This hand lever of an industrial switch swings 100 degrees under 60 N, applied at a knob 120 mm from its axis and fixed by an M8 screw; 2,000 a year. It also covers the snap mechanism. With z measured outward from the mechanism's inner plane, a crank arm 24 mm wide and 41.5 mm long lies at z = 0 to 3 and must be pushed both ways with 42 degrees of free play. A fixed bridge at z = 24.5 to 27.5 offers two stops, rounded to 6 mm radius, at 35 mm radius and 222.5 degrees apart. The lever turns on a 12 mm stud, between a friction disc at z = 29.5 and a washer at z = 38.5. An eye is riveted to its flank by 4 mm rivets at 74 and 87 mm from the axis, z = 17.5, and the switch's cover passes 2 mm behind z = 0.

A lever that is also a housing suits a casting, and at 2,000 a year sand-cast iron needs only a pattern. Walls are 4 mm with 2 degrees of draft.

The hub is 96 mm across and hollow, so the 41.5 mm crank turns freely inside. Two ribs with 4 mm noses, 39 mm from the axis, do double duty: near the rim they push the crank, and deeper in they meet the bridge's ends and stop the swing. The forces act square to the faces that touch, so their levers are shorter than 39 mm: at full hand load a rib takes 60 x 120 / 35.5 = 203 N from the crank's flank, and 60 x 120 / 34.1 = 211 N from the bridge. The ribs run into the hub's wall, so they don't stand free, and their roots are rounded.

Only what must be true is machined: the 12 mm bore, two boss faces 9 mm apart, the knob's seat and the screw and rivet holes. The neck's underside is lifted 5 mm near the hub and about 9 mm at the knob, to stand clear of the cover.

The part in CadQuery (millimetres):

```python
"""Handle."""

from math import asin, cos, degrees, hypot, radians, sin, sqrt, tan
import cadquery as cq

PLATE_T = 3
RIB_PLAY = 42
CRANK_W = 24
RIB_R = 39
RIB_NOSE = 4
DRAFT = 2
STUD_D = 12
HANDLE_X = 123
CRANK_X = 123
RIB_ANGLE = RIB_PLAY / 2 + degrees(asin((CRANK_W / 2 + RIB_NOSE + (CRANK_X + PLATE_T - HANDLE_X) * tan(radians(DRAFT))) / RIB_R))
HUB_R, HUB_H, HUB_WALL, NECK_R, NECK_L, HANDLE_L, BOSS_IN, BOSS_OUT = 48, 34.5, 4, 19, 126, 120, 29.5, 38.5
GRIP_SEAT = HUB_H + 1
EYE_AT = 62
EYE_H = 17.5
EYE_RIVETS = (12, 25)


def handle_plan(workplane, inset):
    """The outline of hub and neck, with rounded corners between them."""
    hub_r, neck_r, corner_r = HUB_R - inset, NECK_R - inset, 24 + inset
    corner_y = neck_r + corner_r
    corner_x = sqrt((hub_r + corner_r) ** 2 - corner_y**2)
    hub_x = corner_x * hub_r / (hub_r + corner_r)
    hub_y = corner_y * hub_r / (hub_r + corner_r)
    return (
        workplane.moveTo(corner_x, -neck_r)
        .lineTo(NECK_L, -neck_r)
        .tangentArcPoint((NECK_L, neck_r), relative=False)
        .lineTo(corner_x, neck_r)
        .tangentArcPoint((hub_x, hub_y), relative=False)
        .tangentArcPoint((hub_x, -hub_y), relative=False)
        .tangentArcPoint((corner_x, -neck_r), relative=False)
        .close()
    )


def handle_body(inset):
    """The outside of the casting, or with inset its hollow."""
    height = HUB_H - inset
    rim = handle_plan(cq.Workplane("XY"), inset)
    top = handle_plan(rim.workplane(offset=height), inset + height * tan(radians(DRAFT)))
    return top.loft(ruled=True).faces(">Z").edges().fillet(9 - inset)


def eye_seat():
    """On the neck's drafted flank: the normal points out of it."""
    lean = radians(DRAFT)
    return cq.Workplane(
        cq.Plane(
            origin=(EYE_AT, NECK_R - EYE_H * sin(lean), EYE_H * cos(lean)),
            xDir=(1, 0, 0),
            normal=(0, cos(lean), sin(lean)),
        )
    )


def handle_casting(stock=0):
    """z = 0 is the rim; the neck runs along x."""
    # two ribs drive the crank and stop on the bridge
    ribs = (
        cq.Workplane("XY")
        .polarArray(RIB_R + 3, 180 - RIB_ANGLE, 2 * RIB_ANGLE, 2)
        .slot2D(6 + 2 * RIB_NOSE, 2 * RIB_NOSE)
        .extrude(HUB_H - HUB_WALL + 0.5, taper=-DRAFT)
    )
    casting = handle_body(0).cut(handle_body(HUB_WALL)).union(ribs).intersect(handle_body(0))
    casting = (
        casting.edges()
        .filter(
            lambda e: -RIB_R < e.Center().x < 0
            and hypot(e.Center().x, e.Center().y) > RIB_R + RIB_NOSE / 2
            and abs(e.endPoint().z - e.startPoint().z) > HUB_H / 2
        )
        .fillet(2)  # roots of the ribs
    )

    casting = casting.union(
        cq.Solid.makeCone(13.5, 12, BOSS_OUT + stock - HUB_H + 1, pnt=cq.Vector(0, 0, HUB_H - 1))
    ).union(
        cq.Solid.makeCone(13, 14, HUB_H - 1 - BOSS_IN + stock, pnt=cq.Vector(0, 0, BOSS_IN - stock))
    )
    casting = (
        casting.edges()
        .filter(lambda e: e.IsClosed() and HUB_H - 1 < e.Center().z < BOSS_OUT - 1)
        .fillet(2)
    )
    casting = casting.union(
        cq.Solid.makeCone(
            16.5, 16, GRIP_SEAT + stock - HUB_H + HUB_WALL, pnt=cq.Vector(HANDLE_L, 0, HUB_H - HUB_WALL)
        )
    )

    # the neck stands clear of the cover
    clearance = (
        cq.Workplane("XZ")
        .polyline([(42, 0), (150, 0), (150, 11), (56, 5)])
        .close()
        .extrude(HUB_R, both=True)
    )
    # three flutes
    flutes = (
        cq.Workplane("XY", origin=(50, 0, HUB_H))
        .rarray(1, 6, 1, 3)
        .rect(48, 2.4)
        .extrude(-0.5, taper=45)
    )
    return casting.cut(clearance).cut(flutes)


handle = (
    handle_casting()
    .copyWorkplane(cq.Workplane("XY", origin=(0, 0, BOSS_OUT)))
    .pushPoints([(0, 0)])
    .hole(STUD_D)
    .copyWorkplane(cq.Workplane("XY", origin=(0, 0, BOSS_OUT)))
    .pushPoints([(HANDLE_L, 0)])
    .hole(9)
    .copyWorkplane(eye_seat())
    .pushPoints([(x, 0) for x in EYE_RIVETS])
    .hole(4.2, HUB_WALL + 2)
)

result = handle
```
